A petrol tank's filler neck, a steel tube of 40 mm diameter, leaves the tank sideways and runs level above a steel shelf, its axis 45 mm over the shelf's top. It ends 226 mm from the tank. A support on the shelf, 87 mm from the tank, must carry the neck when someone leans a fuel can on its mouth, which puts about 300 N on the support. The tank with its neck is lowered in from above and must lift out again. Expect vibration and spilt petrol. One goes into each of 150 machines a year.

Since the tank has to lift out, the support must be open at the top: a cradle, not a clip. I cut it as one flat plate, 56 mm wide, 38 mm high and 4 mm thick, that stands across the neck.

A 44 mm circle centred 45 mm above the shelf cuts into its upper edge. That leaves 23 mm of plate below the arc and a horn about 7 mm wide on each side. The arc holds roughly 143 degrees of the tube, enough to stop it moving sideways while it still lifts straight out.

The load is small: 300 N on a section of some 42 x 4 mm is 1.8 MPa. The thickness is there for an easy fillet weld and for a broader seat under the tube. S235 plate is laser-cut, welded to the shelf and painted with it.

The circle is 4 mm wider than the tube, because the arc gets a push-on edging of nitrile rubber, 2 mm thick, which stands petrol. It goes on after painting. A bare seat of 40 mm would leave no room for paint: with some 0.08 mm on each face of tube and arc it would be about 0.3 mm too narrow, so the neck would ride on the tips of the horns, and vibration would chafe steel on steel at a tube that holds petrol. The rubber yields by the 0.16 mm that the paint takes on each side. The model below is the steel plate alone.

CAD program (OpenSCAD, mm):

```openscad
// Neck saddle, drawn lying flat: y is the height above the shelf's top, z runs along the neck.

$fn = 96;

TANK_FOOT_H = 2;
NECK_AT = [20, 160, 43];
NECK_D = 40;
SADDLE = [56, 38];
SADDLE_T = 4;
EDGING_T = 2;  // nitrile rubber, pushed on the arc after painting

eps = 0.1;

module neck_saddle() {
    difference() {
        translate([-SADDLE[0] / 2, 0, -SADDLE_T / 2])
            cube([SADDLE[0], SADDLE[1], SADDLE_T]);
        translate([0, TANK_FOOT_H + NECK_AT[2], 0])
            cylinder(d = NECK_D + 2 * EDGING_T, h = SADDLE_T + 2 * eps, center = true);
    }
}

neck_saddle();
```
